Behind a service opening in a robot pedestal's 2 mm steel skin, something has to take the cover's screws and carry a circuit board's bracket. From the opening's centre, the opening is 140 mm square. The cover is 180 square and 2 mm thick, and its four M5 × 10 screws lie at ±80, ±80, passing through clearance holes in the skin. The bracket's two feet are welded on behind, above and below the opening, from 73 to 97 mm out and 120 wide. Loads are only the board's weight and frequent opening by rental staff. Quantity is 120 a year, indoors, in cardboard dust.

Two millimetres of skin would give an M5 screw two and a half turns of thread, which frequent opening soon strips. A 6 mm frame gives more than seven. It also uses the screws fully: 10 mm less the cover and the skin leaves 6, so no tip sticks out near the wiring.

The frame is 200 mm square round the same 140 opening. Its 30 mm rim takes the bracket's feet whole and stiffens the cut edge of the skin. The screws sit in the corners, over 17 mm clear of the feet.

It is laser-cut from S235, which welds to the skin and the bracket. The threads are tapped after it is welded in, through the skin's holes, so they line up.

The model, in FreeCAD:

```python
"""Cover frame."""

import FreeCAD as App
import Part
from FreeCAD import Vector


def mirrored(*points):
    return [(sx * x, sy * y) for x, y in points for sx in (1, -1)[:2 if x else 1] for sy in (1, -1)[:2 if y else 1]]


STRIP_T = 6
COVER_OPENING = 140
COVER_SCREWS = mirrored((80, 80))
COVER_FRAME = 200


def rounded_plate(size, radius):
    plate = Part.makeBox(size, size, STRIP_T, Vector(-size / 2, -size / 2, 0))
    corners = [e for e in plate.Edges if e.BoundBox.ZLength > STRIP_T / 2]
    return plate.makeFillet(radius, corners)


def holes(points, d):
    return [Part.makeCylinder(d / 2, STRIP_T + 2, Vector(x, y, -1)) for x, y in points]


frame = rounded_plate(COVER_FRAME, 8).cut(rounded_plate(COVER_OPENING, 8))
for hole in holes(COVER_SCREWS, 5):
    frame = frame.cut(hole)

result = frame
Part.show(result)
```
